This part closes a portable car charger's control box from above. The box lies on the ground. Millimetres from the centre of the box's underside, z up, y lengthwise.

- Base: rim at z 40, 202 long, 92.5 wide at y ±100, 84.5 at y 0, corners R14. Its tongue, 1.6 to 2.8 in from the edge and 1.5 high, must squeeze a 2 mm gasket by 25%.
- M3 screws rise 7 mm past the rim at (±33, ±88) and (±31, 5).
- Display board: top at z 42.6, screwed at x ±24, y -66 and -26. The display reaches z 50.6 and shows 35 x 18 at (0, -45); 3 mm lamps stand at x -12, 0, 12, y -62.
- A 1.5 mm lens covers both; a 0.2 mm film, cut open over them, lies on top.
- The display's lead, seven AWG26 wires, is held under the lid at (17, 5), z 38, and runs lengthwise there.
- Car's wheel: 5,000 N over the width and 150 mm of length.
- IP54, -25 to +40 C, 30,000 a year.

The wheel decides the roof. Over a span of about 76 mm, 5,000 N makes 5,000 x 76 / 8 = 47,500 N·mm. A plain 3 mm roof would see 47,500 / (150 x 3² / 6) = 211 MPa, and PC-ABS bears about 55. So ribs 2.1 mm thick and 16.5 mm deep run from wall to wall under the 3 mm roof. At 15 mm pitch each takes 4,750 N·mm on a section modulus of 168 mm³, which is 28 MPa.

Above the display board the ribs must end at z 43, so there they stand in closer pairs, and the wheel test belongs there. The pair at y -66 and -58 carries 25 mm of the wheel's length, 47,500 x 25 / 150 = 7,920 N·mm. The lens's seat, the window and a lamp's hole leave it some 12 mm of roof, 1.5 mm thick. With the film at z 54.5, close above a display that reaches z 50.6, the ribs would be only 8.5 mm deep and the pair's section modulus about 80 mm³, which is 99 MPa against 55. So the film lies 5 mm higher, at z 59.5: ribs 13.5 mm deep give the pair about 170 mm³, which is 47 MPa.

The display and lamps must follow the roof, or they sit too deep under the lens. The display board's designer is asked for display pins, lamp spacers and lamp leads 5 mm longer, which bring the display's top to z 55.6. The board itself stays where it is.

The lid is injection moulded in flame-retardant PC-ABS. Its side walls are 4.4 mm thick to hold a gasket groove 2 mm wide and 3 mm deep. The lip outside the groove is only 1.1 to 1.2 mm and must be watched in moulding. Six bosses take brass inserts, 6 mm long.

CAD program (build123d, mm):

```python
"""Lid."""

from build123d import *

DRAFT, CUT = 0.6, Mode.SUBTRACT
TAP_D = 2.5
BOSS_D = 6.5
BOX_L, BOX_W, BOX_H, WAIST, BOW, BOX_R = 200, 92.5, 62, 84.5, 1, 14
SEAM, WALL, LID_WALL, BOX_DRAFT, CROWN_R, EDGE_R = 40, 2.8, 4.4, 2, 500, 2.5
PANEL_Z, PANEL_Y, PANEL_W, PANEL_R, BEVEL = 59.5, (-80.5, 0, 64), (49, 61, 65), 20, (2.3, 6.5)  # high enough for 13.5 mm ribs over the display board
WINDOW, WINDOW_Y, LAMP, LAMPS = (35, 18), -45, 4, [(x, -62) for x in (-12, 0, 12)]
LENS, LENS_Y, LENS_T = (41, 36, 4), -50, 1.5
GROOVE = (1.2, 3.2, 3)
CORNER_SCREWS, WAIST_SCREWS = [(x, y) for x in (-33, 33) for y in (-88, 88)], [(-31, 5), (31, 5)]
CASE_SCREWS = CORNER_SCREWS + WAIST_SCREWS
INSERT = (4, 6)
RIB_T, DEEP_RIBS, LOW_RIBS, LONG_RIB_X = 2.1, [-88, -74, -18, -7, *range(5, 81, 15)], [-66, -58, -32, -26], 21  # the roof must bear a car's wheel
PCB_T = 1.6
DISPLAY_Y = -46
DISPLAY_Z = 41
DISPLAY_SCREWS = [(x, DISPLAY_Y + y) for x in (-24, 24) for y in (-20, 20)]
PRONGS_AT, PRONG_GAP, PRONG_T, PRONG_NIB = (17, 5, SEAM - 2), 3.7, 1.8, 0.2  # under a rib of the lid, for the display's lead


def rise(outline, z0, z1, at=((0, 0),), draft=DRAFT, mode=Mode.ADD):
    """Drafted bosses, ribs or cored holes that narrow from z0 toward z1. outline: a face, a diameter, or (x size, y size[, radius])."""
    if not isinstance(outline, Face):
        with BuildSketch() as sketch:
            Circle(outline / 2) if not isinstance(outline, tuple) else RectangleRounded(*outline) if len(outline) > 2 else Rectangle(*outline)
        outline = sketch.face()
    outline = outline if outline.normal_at().Z > 0 else -outline
    solid = Solid.extrude_taper(outline, (0, 0, abs(z1 - z0)), draft) if draft else Solid.extrude(outline, (0, 0, abs(z1 - z0)))
    solid = solid if solid.center().Z * (z1 - z0) > 0 else solid.mirror(Plane.XY)
    add([Pos(x, y, z0) * solid for x, y in at], mode=mode)


def bowed(widths, ys, bow, radius):
    """An outline with arched sides and ends and round corners, alike to both sides of x = 0."""
    with BuildSketch() as sketch:
        with BuildLine():
            for s in (-1, 1):
                ThreePointArc(*[(s * w / 2, y) for w, y in zip(widths, ys)])
            for w, y, s in ((widths[0], ys[0], -1), (widths[2], ys[2], 1)):
                ThreePointArc((-w / 2, y), (0, y + s * bow), (w / 2, y))
        make_face()
        fillet(sketch.vertices(), radius)
    return sketch.face()


def plan(inset=0.0):
    return bowed([w - 2 * inset for w in (BOX_W, WAIST, BOX_W)], (inset - BOX_L / 2, 0, BOX_L / 2 - inset), BOW, BOX_R - inset)


def band(outer, inner, height):
    """A ring that follows the seam."""
    return Solid.extrude(Face(plan(outer).outer_wire(), [plan(inner).outer_wire()]), (0, 0, height))


def panel(out=0.0, far=0.0):
    return bowed([w + 2 * out for w in PANEL_W], (PANEL_Y[0] - out, PANEL_Y[1], PANEL_Y[2] + max(out, far)), 0.3, PANEL_R + out)


def crowned(inset, down, radius=0.0):
    """The lid's block, arched across its width."""
    with BuildPart() as block:
        rise(plan(inset), SEAM - 0.1 * inset, BOX_H + 1, draft=BOX_DRAFT)
        with Locations((0, 0, BOX_H - CROWN_R)):
            Cylinder(CROWN_R - down, 2 * BOX_L, rotation=(90, 0, 0), mode=Mode.INTERSECT)
        if radius:
            fillet(block.faces().sort_by(Axis.Z)[-1].edges(), radius)
    return block.part


def recess(out):
    """The film's recess; its bevel is widest at the +y end."""
    return Solid.make_loft([Pos(Z=PANEL_Z) * panel(out).outer_wire(), Pos(Z=BOX_H + 0.2) * panel(BEVEL[0] + out, BEVEL[1] + out).outer_wire()])


def wire_prongs():
    """They hang from a rib, round a lead along y, which is pressed in past their nibs"""
    half, top, tip = PRONG_GAP / 2, SEAM - PRONGS_AT[2], -2.5
    with BuildPart() as prongs:
        with BuildSketch(Plane.XZ):
            Polygon((half, top), (half + 0.05, -0.8), (half - PRONG_NIB, -1.6), (half + 0.5, tip), (half + PRONG_T - 0.2, tip), (half + PRONG_T, top), align=None)
            mirror(about=Plane.YZ)
        extrude(amount=RIB_T, both=True)
        rise((4 * PRONG_GAP, RIB_T - 0.5), top, tip, mode=Mode.INTERSECT)  # within the rib's drafted tip
    return prongs.part


with BuildPart() as lid:
    add(crowned(0, 0, EDGE_R))
    add(recess(0.3), mode=CUT)
    with BuildPart(mode=CUT):
        add(crowned(LID_WALL, WALL, WALL / 3) - Pos(Z=-3) * recess(1.5))
        # ribs from wall to wall, lower over the display board
        rise((BOX_W, RIB_T), PANEL_Z, SEAM, [(0, y) for y in DEEP_RIBS], mode=CUT)
        rise((BOX_W, RIB_T), PANEL_Z, DISPLAY_Z + PCB_T + 0.4, [(0, y) for y in LOW_RIBS], mode=CUT)
        rise((RIB_T, BOX_L + 2 * BOW), PANEL_Z, DISPLAY_Z + PCB_T + 0.4, [(-LONG_RIB_X, 0), (LONG_RIB_X, 0)], mode=CUT)
    add(Pos(*PRONGS_AT) * wire_prongs())
    add(Pos(Z=SEAM) * band(*GROOVE), mode=CUT)
    rise(WINDOW, PANEL_Z, SEAM, [(0, WINDOW_Y)], mode=CUT)
    rise(LAMP, PANEL_Z, SEAM, LAMPS, draft=0, mode=CUT)
    # the lens's seat, bosses for the inserts and for the display board
    rise(tuple(v + 0.4 for v in LENS), PANEL_Z, PANEL_Z - LENS_T, [(0, LENS_Y)], mode=CUT)
    rise(8.3, PANEL_Z - 0.5, SEAM, CASE_SCREWS)
    rise(INSERT[0], SEAM, SEAM + INSERT[1], CASE_SCREWS, draft=0, mode=CUT)
    rise(INSERT[0] - 0.4, SEAM, PANEL_Z - 2.1, CASE_SCREWS, mode=CUT)
    rise(BOSS_D, PANEL_Z - 0.5, DISPLAY_Z + PCB_T, DISPLAY_SCREWS)
    rise(TAP_D, DISPLAY_Z, PANEL_Z - 2.1, DISPLAY_SCREWS, mode=CUT)

result = lid.part
```
